This leg stands under the front right motor of a camera drone, closes the motor pod from below and houses a Wi-Fi antenna.

Datum: motor axis at the pod's lower edge; angles from the arm's outward direction, heights up.
- Floor: 46 mm below.
- Pod: 23 mm across. The underside of its motor seat is 7.3 mm up. Three M2 motor threads are free for the leg, at radius 7, at 82, 172 and 262 degrees. The seat is 1.2 mm thick, and the threads above it are 3 mm deep.
- A lamp lens lies in the pod's wall from 2.5 to 7.2 mm up. Below its middle, at 4.85 mm, the wall is open over 52 degrees to each side; the leg must fill this and keep the lens in.
- Lamp board, 13 x 4.8 x 0.8, on edge, facing the lens from 3.3 mm off the axis.
- Antenna, 32 x 4.4 x 0.6, upright, with no metal round it.

A hard landing gives 13 N up and 7.5 N sideways at the foot. We need 30,000 a year.

The sideways 7.5 N on about 45 mm of leg gives 0.34 N m at the root, and the antenna needs a cavity that radio passes. A hollow PC-ABS moulding answers both.

- The leg is 14 mm wide at the top, where the moment is greatest, and 9.4 mm at the foot, where a bevel leaves a sole 8 mm wide. Its walls are 1.25 mm, but only about 1 mm behind the flute down its outer face. It is open at the top, so the antenna drops in.
- A 1.2 mm plate closes the pod. Three bosses rise 7.3 mm to the motor's seat, so three M2 x 10 screws clamp leg, pod and motor together. They reach 2.1 mm into the motor's threads; longer ones could touch its winding. The heads lie in 4.7 mm counterbores.
- Five ribs, 4.2 mm high, lead the load from the leg's walls to the bosses, because the thin plate alone would bend.
- A curved rim fills the opening under the lens and traps it without screws.
- A small upright carries the lamp board.
- Where leg and plate meet, a 0.9 mm radius softens the corner, except beside the screw at 262 degrees, whose counterbore cuts it away. The landing bends the leg's root with about 6 MPa at most; even three times that at the sharp corner stays well under the 50 MPa or so at which PC-ABS yields.

The model, in CadQuery:

```python
"""Right leg. The motor's axis is z, and x points outward along the arm. Heights count from 2 mm above the floor, so the pod's lower edge, the brief's datum, is at z = 44."""

import math
import cadquery as cq

WALL, DRAFT = 1.2, 0.7
M2_CLEAR = 2.2
M2_BORE = 4.7
STAND = 2  # legs and feet reach so far below the level that all heights are counted from, so that the camera clears the floor at every pitch
POD_R, SEAT_DEPTH, BOLT_R, BOLT_ANGLE = 11.5, 2, 7, -8  # four M2 on a 14 mm circle
POD_BOTTOM, POD_TOP = 44, 54.5


def polar(radius, angle):
    return radius * math.cos(math.radians(angle)), radius * math.sin(math.radians(angle))


LEG_ANGLE, LEG_PLATE, LEG_SEAT, LEG_WALL = -22, 1.2, 0.6, 1.25
LEG_TOP = [(4, -7, 1), (8.8, -7, 1), (12, 0, 11), (8.8, 7, 1), (4, 7, 1)]
LEG_TIP = [(4.5, -4.7, 1), (9, -4.7, 1), (10.6, 0, 11), (9, 4.7, 1), (4.5, 4.7, 1)]
LEG_BLEND, LEG_FLUTE, LEG_RIB_H, LEG_BEVEL = 0.9, 31, 4.2, (0.7, 1.6)  # the bevel's size across the sole and up the sides
LEG_RIBS = [
    [(8.2, 3.75), (4.2, 6.55), polar(BOLT_R, BOLT_ANGLE + 90), polar(BOLT_R, BOLT_ANGLE + 180)],
    [(3.9, -8.4), polar(BOLT_R, BOLT_ANGLE + 270), polar(BOLT_R, BOLT_ANGLE + 180)],
]
LENS_Z = (46.5, 51.2)
LENS_ARC = 44
BEZEL = 0.7
LAMP_U, LAMP_V = 3.3, -0.8
LENS_MIDDLE = sum(LENS_Z) / 2


def outline(points, inset=0.0, z=0.0):
    """A closed wire, counterclockwise through convex corners (x, y) or (x, y, radius), moved in by inset."""
    ps = [cq.Vector(p[0], p[1], z) for p in points]
    corners = []
    for k, p in enumerate(ps):
        a, b = (p - ps[k - 1]).normalized(), (ps[(k + 1) % len(ps)] - p).normalized()
        inward = cq.Vector(-a.y - b.y, a.x + b.x, 0) * (1 / (1 + a.dot(b)))
        tip = p + inward * inset
        if len(points[k]) < 3:
            corners.append([tip])
            continue
        radius, half = max(points[k][2] - inset, 0.2), math.acos(a.dot(b)) / 2
        crest = tip + inward.normalized() * (radius * (1 / math.cos(half) - 1))
        corners.append([tip - a * (radius * math.tan(half)), crest, tip + b * (radius * math.tan(half))])
    edges = []
    for here, there in zip(corners, corners[1:] + corners[:1]):
        if len(here) == 3:
            edges.append(cq.Edge.makeThreePointArc(*here))
        edges.append(cq.Edge.makeLine(here[-1], there[0]))
    return cq.Wire.assembleEdges(edges)


def loft(*wires):
    return cq.Workplane(obj=cq.Solid.makeLoft(list(wires), True))


def lean(height, draft=DRAFT):
    return abs(height) * math.tan(math.radians(draft))


def prism(points, z0, z1, draft=DRAFT):
    """The outline, true at z0, extruded to z1 and narrowing by the draft."""
    return loft(outline(points, 0, z0), outline(points, lean(z1 - z0, draft), z1))


def span(x0, x1, y0, y1, radius=None):
    return [(x, y, radius) if radius else (x, y) for x, y in ((x0, y0), (x1, y0), (x1, y1), (x0, y1))]


def peg(at, z0, z1, d, draft=0):
    """A round of diameter d at z0, narrowing by the draft."""
    height = abs(z1 - z0)
    base, way = cq.Vector(*at, z0), cq.Vector(0, 0, math.copysign(1, z1 - z0))
    if draft:
        return cq.Workplane(obj=cq.Solid.makeCone(d / 2, d / 2 - lean(height, draft), height, base, way))
    return cq.Workplane(obj=cq.Solid.makeCylinder(d / 2, height, base, way))


def boss(at, tip, root, d):
    """A peg that has its size at the tip and grows toward its root."""
    return peg(at, tip, root, d, -DRAFT)


def turned(profile):
    """A profile in radius and z, revolved about z."""
    return cq.Workplane("XZ").polyline(profile).close().revolve(360, (0, 0, 0), (0, 1, 0))


def bolts():
    """The motor's four screws; the first is the outermost."""
    return [polar(BOLT_R, BOLT_ANGLE + a) for a in (0, 90, 180, 270)]


def lens_window(grow=0.0):
    """The front lens's outline round the pod: a band with round ends."""
    low, high = LENS_Z[0] - grow, LENS_Z[1] + grow
    r, end = (high - low) / 2, LENS_ARC - math.degrees(math.asin((LENS_Z[1] - LENS_Z[0]) / 2 / POD_R))
    window = (
        cq.Workplane("XY", origin=(0, 0, low))
        .polyline([(0, 0), polar(2 * POD_R, -end), polar(2 * POD_R, end)])
        .close()
        .extrude(high - low)
    )
    round_end = (
        cq.Workplane("XY", origin=(8, 0, LENS_MIDDLE))
        .box(7.5, 2 * r, 2 * r, centered=(False, True, True))
        .edges("|X")
        .fillet(r - 0.05)
    )
    for angle in (end, -end):
        window = window.union(round_end.rotate((0, 0, 0), (0, 0, 1), angle))
    return window


def lens_gate():
    """The notch in the pod's wall below the lens's middle, which the leg fills."""
    angle = LENS_ARC + 8
    return prism([(0, 0), polar(2 * POD_R, -angle), polar(2 * POD_R, angle)], POD_BOTTOM - 1, LENS_MIDDLE, draft=3)


def bezel(z0, z1, draft):
    """The raised rim round the front lens, between two levels."""
    return (
        peg((0, 0), z0, z1, 2 * (POD_R + BEZEL), draft)
        .intersect(lens_window(BEZEL))
        .cut(peg((0, 0), z0, z1, 2 * POD_R - WALL))
    )


def leg_shape(inset=0.0):
    top = POD_BOTTOM - 0.6
    leg = loft(outline(LEG_TIP, inset, inset - STAND), outline(LEG_TOP, inset, top + inset))
    return leg.rotate((0, 0, 0), (0, 0, 1), LEG_ANGLE)


def rib(start, end, z0, z1, thick=WALL):
    """A straight rib with round ends, from its crest at z0 to its root at z1."""
    dx, dy = end[0] - start[0], end[1] - start[1]
    return (
        prism(span(-thick / 2, math.hypot(dx, dy) + thick / 2, -thick / 2, thick / 2, thick / 2 - 0.1), z0, z1, draft=-0.55)
        .rotate((0, 0, 0), (0, 0, 1), math.degrees(math.atan2(dy, dx)))
        .translate((start[0], start[1], 0))
    )


def make_right_leg():
    """A hollow leg on a plate that closes the pod. Three of the motor's screws hold it, and ribs carry its walls to their bosses."""
    low, seat, screws = POD_BOTTOM, POD_TOP - SEAT_DEPTH - WALL, bolts()[1:]
    filler = (
        turned([(POD_R - WALL, low - 0.3), (POD_R - 0.02, low - 0.3), (POD_R + 0.05, LENS_MIDDLE), (POD_R - WALL + 0.1, LENS_MIDDLE)])
        .union(bezel(LENS_MIDDLE, low, DRAFT))
        .intersect(lens_gate())
        .cut(lens_window(0.05))
    )

    across, up = LEG_BEVEL
    body = leg_shape().faces("<Z").edges().chamfer(up, across)
    body = body.union(peg((0, 0), low, low - LEG_PLATE, 3 * POD_R))
    underside = body.faces("|Z").faces("<Z[1]").val()
    body = body.newObject(underside.innerWires()[0].Edges()).fillet(LEG_BLEND)
    body = body.intersect(turned([(0, low), (POD_R, low), (POD_R - 0.05, low - 3), (POD_R - 0.1, -5), (0, -5)]))

    body = body.union(filler)
    for at in screws:
        body = body.union(boss(at, seat, low - 0.6, 4.3))
        body = body.union(peg(at, low - 0.6, low + LEG_SEAT + WALL, M2_BORE + 1.8))
    for line in LEG_RIBS:
        for a, b in zip(line, line[1:]):
            body = body.union(rib(a, b, low + LEG_RIB_H, low - 0.6))
    body = body.union(prism(span(LAMP_U - 1.2, LAMP_U + 0.02, LAMP_V - 2, LAMP_V + 2), low - 0.6, LENS_Z[1] - 1.5, draft=0.55))  # carries the lamp board

    body = body.cut(leg_shape(LEG_WALL))
    for at in screws:
        body = body.cut(peg(at, low - 2.5, low + LEG_SEAT, M2_BORE))
        body = body.cut(peg(at, low, seat + 1, M2_CLEAR, -0.55))

    # The flute down the leg's outer face
    flute = (
        loft(outline(span(9.7, 13, -1.2, 1.2), z=-STAND - 0.1), outline(span(10.35, 13, -1.1, 1.1), z=LEG_FLUTE))
        .faces(">Z")
        .edges("<Y or >Y")
        .fillet(1)
        .rotate((0, 0, 0), (0, 0, 1), LEG_ANGLE)
    )
    return body.cut(flute)


result = make_right_leg()
```
